Air enters a server's drive through vents in its plastic carrier, and radio could leave the same way; this piece must block the radio, pass the air and earth the drive. From the middle of the carrier's underside at the housing's front edge (x right, y back, z up, mm), the carrier's nose, 15.8 high, ends at y −4.6 and the drive begins at y −0.5. The drive is 69.85 wide with its base at z 0.4, and its front M3 side screws sit at y 9.35, z 3.4, where the carrier leaves 0.17 at each side. The vents span x −12.6 to 24.6, z 3.1 to 12.7. An earthed steel wall, front face at y −6.9, surrounds the carrier with an opening whose top edge is at z 17.2. The carrier goes in from the front, and contact must return each time. 100,000 are made a year.

Only 0.17 mm is free beside the drive, and the contacts must spring, so I take 0.15 mm stainless spring strip, type 301. A progressive die stamps it, with bend radii of at least four thicknesses because the strip is hard.

The face between nose and drive has 14 x 3 openings of 2.3 x 2.85 mm. At 2.75 x 3.3 mm pitch they leave 72 % open, yet each is small for radio. Two legs run back along the drive, where its own front screws clamp them through 3.2 mm holes; this fixes and earths the piece without extra parts. A lip tucks under the drive.

Along the top, six fingers 2.5 mm wide run forward through the opening and turn up before its upper edge. When the carrier goes home they press on the front of the steel wall and close the circuit.

The model, in FreeCAD:

```python
"""Carrier shield. The mesh behind the vents of the carrier's nose. The front drive screws clamp its legs on the drive, and its fingers press on the front of the steel wall."""

import FreeCAD as App
import Part
from FreeCAD import Vector

SIDES = (1, -1)  # right, left
GRILLE_Y = -9
WALL = 2
SHIELD_Y = GRILLE_Y + WALL + 0.1
DRIVE, DRIVE_Y, DRIVE_Z, DRIVE_HOLES, DRIVE_HOLE_Z = (69.85, 100.45, 15), -0.5, 0.4, (14, 90.6), 3
DRIVE_END = DRIVE_Y + DRIVE[1]
CARRIER_H = 15.8
NOSE_END = -4.6
NOSE_VENTS_X = 6
FOIL, FOIL_LEG = 0.15, DRIVE_Y + 14  # the carrier's shield

YZ = App.Rotation(Vector(1, 1, 1), 120)  # x to y, y to z, z to x


def bent(placement, middle, amount, t, radius):
    """Sheet metal of one section, drawn by its middle line."""
    points = [Vector(*p) for p in middle]
    ways = [(b - a).normalize() for a, b in zip(points, points[1:])]
    normals = [Vector(-w.y, w.x, 0) for w in ways]
    mitres = [(m + n) * (1 / (1 + m.dot(n))) for m, n in zip(normals, normals[1:])]
    offsets = [n * (t / 2) for n in [normals[0], *mitres, normals[-1]]]

    left = [p + o for p, o in zip(points, offsets)]
    right = [p - o for p, o in zip(points, offsets)]
    outline = Part.makePolygon(left + right[::-1] + left[:1])
    sheet = Part.Face(outline).extrude(Vector(0, 0, amount))

    for i in range(1, len(points) - 1):
        turns_left = ways[i - 1].cross(ways[i]).z > 0
        inner, outer = (left[i], right[i]) if turns_left else (right[i], left[i])
        for corner, r in ((inner, radius), (outer, radius + t)):
            at = corner + Vector(0, 0, amount / 2)
            edge = min(sheet.Edges, key=lambda e: e.CenterOfMass.distanceToPoint(at))
            sheet = sheet.makeFillet(r, [edge])
    sheet.Placement = placement
    return sheet


y, x, top, half = NOSE_END + FOIL / 2, DRIVE[0] / 2 + FOIL / 2, CARRIER_H + 0.1, DRIVE[0] / 2 - 1

shield = Part.makeBox(2 * half, FOIL, top - 1 - 1.2, Vector(-half, NOSE_END, 1.2))

# lip under the drive
sheets = [
    bent(
        App.Placement(Vector(-half, 0, 0), YZ),
        [(y, 2), (y, DRIVE_Z - FOIL / 2), (DRIVE_Y + 4, DRIVE_Z - FOIL / 2)],
        2 * half, FOIL, 4 * FOIL,
    )
]

# fingers
for k in range(-3, 3):
    sheets.append(
        bent(
            App.Placement(Vector(11 * k + 4.25, 0, 0), YZ),
            [(y, top - 2), (y, top), (SHIELD_Y - 0.15, top + 0.35), (SHIELD_Y + 0.55, top + 2.6)],
            2.5, FOIL, 4 * FOIL,
        )
    )

# legs
for s in SIDES:
    sheets.append(
        bent(
            App.Placement(Vector(0, 0, 1.2), App.Rotation()),
            [(s * (half - 1), y), (s * x, y), (s * x, FOIL_LEG - 0.5)],
            5.4, FOIL, 6 * FOIL,
        )
    )

shield = shield.multiFuse(sheets).removeSplitter()

# mesh
vents = [
    Part.makeBox(
        2.3, FOIL, 2.85,
        Vector(NOSE_VENTS_X + (i - 6.5) * 2.75 - 2.3 / 2, NOSE_END, CARRIER_H / 2 + (j - 1) * 3.3 - 2.85 / 2),
    )
    for i in range(14)
    for j in range(3)
]
shield = shield.cut(Part.makeCompound(vents))

# front drive screws, through both legs
screws = Part.makeCylinder(
    3.2 / 2,
    2 * (x + FOIL),
    Vector(-x - FOIL, DRIVE_END - DRIVE_HOLES[1], DRIVE_Z + DRIVE_HOLE_Z),
    Vector(1, 0, 0),
)
shield = shield.cut(screws)

result = shield.removeSplitter()
Part.show(result)
```
